Large gear that turns a robot's camera head, quietly and without grease near the optics; 100 a year.

- Datum: pan axis; z = 0 at the lower face of the spindle's bearing, up positive.
- Spindle: 15 mm, ends at z = −15, with a flat 7 mm from the axis on +x below z = −7.
- Bearing: the inner ring reaches radius 8.9. The gear locates against it and must not touch the outer ring.
- Pinion: brass, 18 teeth, module 0.8, on an axis 36 mm away, teeth from z = −7 to −1. The ratio is 4:1.
- An optical switch straddles the rim: slot from z = −8.5 to 0.5, open to radius 32, its jaws reaching in to radius 20. It must see light once a turn, at radius 23 on −y.
- Torque: 0.18 N m at most, at 60 degrees/s.
- A motor plate lies below z = −17.

Acetal runs dry and quietly on brass, so I turn the blank from rod and hob the teeth. A moulded gear would need a tool that 100 a year do not justify.

The ratio and centre distance give 72 teeth of module 0.8: 57.6 mm pitch diameter and 59.2 mm over the tips, inside the switch's slot. The rim is 6 mm wide, like the pinion's. The tooth force is 0.18 / 0.0288 = 6 N, about 3 MPa at the root. The teeth are cut 0.08 mm thin so that they never bind.

Above the rim a 1 mm collar of 8.9 mm radius meets only the bearing's inner ring. Below it a hub of 13 mm radius runs down to the spindle's end. It stays well inside the switch's jaws, and its 5.5 mm wall gives an M3 set screw enough thread in plastic. The screw bears on the spindle's flat.

A 3 mm hole through the rim, 23 mm out, lets the switch's light through once a turn.

The model, in CadQuery:

```python
"""Pan gear, drawn at its height in the robot: z = 975 here is the brief's z = 0."""

import math
import cadquery as cq

PAN_Z0 = 975
SPINDLE_Z0 = 960
MODULE = 0.8
WHEEL_TEETH = 72
BACKLASH = 0.08
GEAR_Z0, GEAR_Z1, SET_Z, HOME_R = 968, 974, 964, 23
BORE_R, HUB_R, BOSS_R = 7.52, 13, 8.9


def polar(r, angle):
    return r * math.cos(math.radians(angle)), r * math.sin(math.radians(angle))


def gear_outline(plane, teeth):
    """Involute teeth of 20 degrees, one of them centred on +X."""
    pitch = MODULE * teeth / 2
    base, root, tip = pitch * math.cos(math.radians(20)), pitch - 1.25 * MODULE, pitch + MODULE

    def involute(r):
        a = math.acos(base / r)
        return math.tan(a) - a

    def spot(r, side, tooth):
        half = (math.pi * MODULE / 2 - BACKLASH) / (2 * pitch) + involute(pitch) - involute(r)
        return polar(r, tooth * 360 / teeth + side * math.degrees(half))

    outline = plane.moveTo(*spot(root, -1, 0))
    for k in range(teeth):
        outline = (
            outline.threePointArc(spot(pitch, -1, k), spot(tip, -1, k))
            .lineTo(*spot(tip, 1, k))
            .threePointArc(spot(pitch, 1, k), spot(root, 1, k))
            .lineTo(*spot(root, -1, k + 1))
        )
    return outline.close()


def make_pan_gear():
    hub = cq.Workplane("XY", origin=(0, 0, SPINDLE_Z0)).circle(HUB_R).extrude(GEAR_Z0 - SPINDLE_Z0)
    wheel = gear_outline(cq.Workplane("XY", origin=(0, 0, GEAR_Z0)), WHEEL_TEETH).extrude(GEAR_Z1 - GEAR_Z0)
    boss = cq.Workplane("XY", origin=(0, 0, GEAR_Z1)).circle(BOSS_R).extrude(PAN_Z0 - GEAR_Z1)
    bore = cq.Workplane("XY", origin=(0, 0, SPINDLE_Z0)).circle(BORE_R).extrude(PAN_Z0 - SPINDLE_Z0)
    set_screw = cq.Workplane("YZ", origin=(0, 0, SET_Z)).circle(1.5).extrude(20)
    # the home switch looks through this hole
    home = cq.Workplane("XY", origin=(0, -HOME_R, GEAR_Z0)).circle(1.5).extrude(10)
    return wheel.union(hub).union(boss).cut(bore).cut(set_screw).cut(home)


result = make_pan_gear()
```
